One at each end of a vacuum pump's motor, this part carries a pump head and stands the drive on the housing's floor. From the motor's flange face and shaft axis: the flange has a 40 mm spigot, four M5 holes on a 62 mm circle and four air slots, 24 × 11 mm, at 30 mm radius between them; crank and head are centred 21 mm out; the 87 mm square head sits 56 mm up on four M4 screws 69 mm apart, clamping an 80 mm diaphragm, 1.4 mm thick, that flexes inside 70 mm and has an edge bead 3 mm wide reaching 3.2 mm down and a 40 mm hub that, with the disc under it, dips 12 mm; floor rails lie 78 mm below, with M5 screws 34 mm each side, 12 mm out. The rod's eye sweeps 31 mm radius, a fan of up to 74 mm turns from 56 mm outward, the housing leaves 45.5 mm each side, the crank carries 243 N, and 6,000 are needed yearly.

Motor seat, head seat and feet must hold their places to each other, so I make them one A380 die casting and machine those faces, with 0.5 mm of stock. With 1° of draft, the side walls thin from 6 mm near the motor to 4 mm at the open end; the back is 4 mm. The outer end is open for rod and fan, and the back repeats the motor's air slots.

The head reaches 22.5 mm back over the motor. There the deck stands on two side ribs, 20 mm deep. It is about 7.5 mm thick, to give the M4 threads their length.

The diaphragm's bead lies in a groove 4.5 mm wide and 2.6 mm deep, which squeezes it by 0.6 mm, or 20%. The web is pinched on a seat 1.2 mm deep that rounds off at 3 mm radius into a 64 mm bore, so the flexing rubber meets no sharp edge. Two legs end in soles 7 mm thick, tapped M5.

The part in build123d (millimetres):

```python
"""Crankcase."""

from math import sqrt
from build123d import *

BOTTOM = -84
RAIL_X = 34
RAIL_H = 6
M5_CLEAR = 5.5
HEAD = 87
HEAD_Y = 66
HEAD_SCREW = 34.5
HEAD_SCREWS = [(a * HEAD_SCREW, b * HEAD_SCREW) for a in (-1, 1) for b in (-1, 1)]
DECK = 56  # the head's seat, 5 under the inside of the housing's roof, so that the drive slides in freely and the head is thick over the diaphragm
CHAMBER_D = 70
FILM = 0.2
WEB = 1.2
BEAD_H = 3
SEAT_DEPTH, SEAT_ROUND = FILM + WEB - 0.2, 3  # the web is pinched on a seat that rounds off under it
GLAND_IN, GLAND_OUT, GLAND_DEPTH = 36.5, 41, FILM + 0.8 * BEAD_H
MOTOR_END = 45
REGISTER_D = 40
MOTOR_PCD = 62
VENT_R = 30
VENT = (24, 11)
MOTOR_SCREWS = [(a * MOTOR_PCD / sqrt(8), b * MOTOR_PCD / sqrt(8)) for a in (-1, 1) for b in (-1, 1)]
CASE_R, CASE_WALL, CASE_BACK, CASE_PAD, DECK_T, GUSSET = 44, 5, 4, 1, 7.5, 20
CRANK = HEAD_Y - MOTOR_END
CASE_L, OVERHANG, CORE_FLOOR = CRANK + HEAD / 2, HEAD / 2 - CRANK, DECK - 14.5
LEG_X, LEG_T, LEG_L, SOLE, SOLE_T, SOLE_W, SOLE_HOLE = 22, 4.5, 22, BOTTOM + RAIL_H, 7, 20, 12
STOCK = 0.5  # left on cast faces that are machined
UP, DOWN = (Align.CENTER, Align.CENTER, Align.MIN), (Align.CENTER, Align.CENTER, Align.MAX)


def vents():
    with BuildSketch() as slots:
        with PolarLocations(VENT_R, 4):
            SlotOverall(*VENT, rotation=90)
    return slots.sketch


def deck_slide():
    """What the die's slide keeps free: all above the deck, and the diaphragm's room."""
    with BuildPart() as slide:
        with Locations(Plane((0, DECK + STOCK, CRANK), x_dir=(1, 0, 0), z_dir=(0, 1, 0))):
            Box(200, 200, 40, align=UP)
            Cone(CHAMBER_D / 2 - SEAT_ROUND - 0.6, CHAMBER_D / 2 - SEAT_ROUND, DECK + STOCK - CORE_FLOOR, align=DOWN)
    return slide.part


def crankcase_casting():
    """Z runs outward along the shaft from the motor's face, Y up."""
    parting, inner = Plane.XY.offset(CASE_PAD), CASE_R - CASE_WALL
    with BuildPart() as case:
        with BuildSketch(parting):
            Circle(CASE_R)
            Rectangle(2 * CASE_R, DECK + 2, align=(Align.CENTER, Align.MIN))
        extrude(amount=CASE_L - CASE_PAD, taper=1)
        with BuildSketch(parting) as leg:
            low, top = SOLE - STOCK - 0.2, SOLE + SOLE_T + 0.4
            Polygon((LEG_X, -25), (LEG_X, low), (LEG_X + SOLE_W, low), (LEG_X + SOLE_W, top), (LEG_X + LEG_T, top), (LEG_X + LEG_T, -25), align=None)
            fillet(leg.vertices().group_by(Axis.Y)[1], 1.5)
            mirror(about=Plane.YZ)
        extrude(amount=LEG_L - CASE_PAD, dir=(0, 0, 1), taper=1)
        with BuildPart(mode=Mode.SUBTRACT) as room:
            with BuildSketch(Plane.XY.offset(CASE_L)) as mouth:
                Circle(inner)
                Rectangle(2 * inner, DECK - DECK_T, align=(Align.CENTER, Align.MIN))
                fillet(mouth.vertices().group_by(Axis.Y)[-1], 3)
            extrude(amount=CASE_L - CASE_BACK, dir=(0, 0, -1), taper=1)
            fillet(room.faces().sort_by(Axis.Z)[0].edges(), 1.5)
        with BuildSketch(parting) as overhang:  # the deck reaches over the motor, on two ribs
            with Locations((0, DECK - GUSSET)):
                Rectangle(2 * CASE_R, GUSSET + 2, align=(Align.CENTER, Align.MIN))
                Rectangle(2 * inner, GUSSET - DECK_T - 0.4, align=(Align.CENTER, Align.MIN), mode=Mode.SUBTRACT)
            fillet(overhang.vertices().group_by(Axis.Y)[1], 1.5)
        extrude(amount=OVERHANG + CASE_PAD, dir=(0, 0, -1), taper=1)
        with Locations((0, 0, -STOCK)):
            Cone(inner - 1.2, inner - 1, CASE_PAD + STOCK, align=UP)
            Cone(REGISTER_D / 2 - STOCK - 0.3, REGISTER_D / 2 - STOCK, CASE_BACK + STOCK, align=UP, mode=Mode.SUBTRACT)
        extrude(Plane.XY.offset(CASE_BACK) * vents(), CASE_BACK + STOCK, dir=(0, 0, -1), taper=3, mode=Mode.SUBTRACT)
        add(deck_slide(), mode=Mode.SUBTRACT)
    return case.part


def diaphragm_seat():
    """What is cut out of the deck: the bead's groove, and the web's seat with its round lip.."""
    bore, low = CHAMBER_D / 2 - SEAT_ROUND, -SEAT_DEPTH - SEAT_ROUND
    with BuildPart() as seat:
        with BuildSketch(Plane.XZ):
            with BuildLine():
                Polyline((bore, low), (0, low), (0, 0), (GLAND_OUT, 0), (GLAND_OUT, -GLAND_DEPTH), (GLAND_IN, -GLAND_DEPTH),
                         (GLAND_IN, -SEAT_DEPTH), (CHAMBER_D / 2, -SEAT_DEPTH))
                JernArc((CHAMBER_D / 2, -SEAT_DEPTH), (-1, 0), SEAT_ROUND, 90)
            make_face()
        revolve()
    return seat.part


deck = Plane((0, DECK, CRANK), x_dir=(1, 0, 0), z_dir=(0, 1, 0))
with BuildPart() as case:
    add(crankcase_casting())
    Cylinder(CASE_R - 3, 1, align=DOWN, mode=Mode.SUBTRACT)
    Hole(REGISTER_D / 2, CASE_BACK + 1)
    with Locations(MOTOR_SCREWS):
        Hole(M5_CLEAR / 2, CASE_BACK + 1)
    with Locations(deck):
        Box(120, 120, 1, align=UP, mode=Mode.SUBTRACT)
        add(diaphragm_seat(), mode=Mode.SUBTRACT)
        with Locations(HEAD_SCREWS):
            Hole(2, DECK_T + 2)
    with Locations(Plane((0, SOLE, SOLE_HOLE), x_dir=(1, 0, 0), z_dir=(0, -1, 0))):
        Box(120, 60, 2, align=UP, mode=Mode.SUBTRACT)
        with Locations((-RAIL_X, 0), (RAIL_X, 0)):
            Hole(2.5, SOLE_T + 1)

result = case.part
```
